The touch screen of a bench spectrophotometer moves sideways on a 50 mm long block, and this rail guides the block under a sloping deck, 64 mm each way from the middle. The rail lies between two stops 178.6 mm apart and 11 mm deep, with M4 threads above its seat at 77.5 mm either side of the middle; the block's T-slot is 10.6 mm wide at its mouth and 19.2 mm inside, from 5.7 to 12 mm below the seat, and is lined with PTFE, 1 mm thick on floor and sides and 2 mm under the lips, where it needs 0.3 mm to adjust. A 5 N tap on the screen, 155 mm above the rail, tries to lever the block off; it runs dry, and 3,000 rails are needed a year.

One constant section does the whole job, so the rail is a 6063-T6 extrusion sawn to 178 mm, which leaves 0.3 mm at each stop. Hard anodising gives the PTFE a hard surface to run on without grease.

The section is a T that fits the lined slot. Its stem is 10 mm wide, 0.3 mm clear of the mouth at each side. Its head is 17 mm wide and lies from 8 to 11 mm below the seat, which leaves the liners their 1 mm below and 2 mm above, with the 0.3 mm for adjustment.

The tap puts 5 × 155/13.5 = 57 N on one lip, 13.5 mm being the distance between the lips' middles. Each lip stands out 3.5 mm and is 3 mm thick, so over the block's 50 mm it sees 57 × 3.5/(50 × 3²/6) = 2.7 MPa.

The two screws are countersunk. The block passes over them with only 1 mm between rail and slot floor, and a raised head would stop it.

The part in build123d (millimetres):

```python
"""Deck rail."""

from build123d import *

CLEAR_M4 = 4.5
RAIL_W = 17
RAIL_H = 11
RAIL_HEAD = 3
RAIL_STEM = 10
DECK_RAIL_HALF = 89
DECK_RAIL_SCREW = 77.5


def prism(plane, points, start, end, r=0, mode=Mode.ADD):
    """A polygon on the plane, extruded along its normal."""
    with BuildSketch(plane.offset(start)) as outline:
        Polygon(*points, align=None)
        if r:
            fillet(outline.vertices(), r)
    return extrude(outline.sketch.face(), end - start, dir=plane.z_dir, mode=mode)


RAIL_SECTION = [(side * y, z) for side in (1, -1) for y, z in [(RAIL_STEM / 2, 0), (RAIL_STEM / 2, RAIL_HEAD - RAIL_H), (RAIL_W / 2, RAIL_HEAD - RAIL_H), (RAIL_W / 2, -RAIL_H)][::side]]
half = DECK_RAIL_HALF
screw = DECK_RAIL_SCREW

with BuildPart() as piece:
    prism(Plane.YZ, RAIL_SECTION, -half, half, 0.4)
    with Locations(*[Pos(side * screw, 0, -RAIL_H) * Rot(180, 0, 0) for side in (-1, 1)]):
        CounterSinkHole(CLEAR_M4 / 2, 4.5, counter_sink_angle=90)

result = piece.part
```
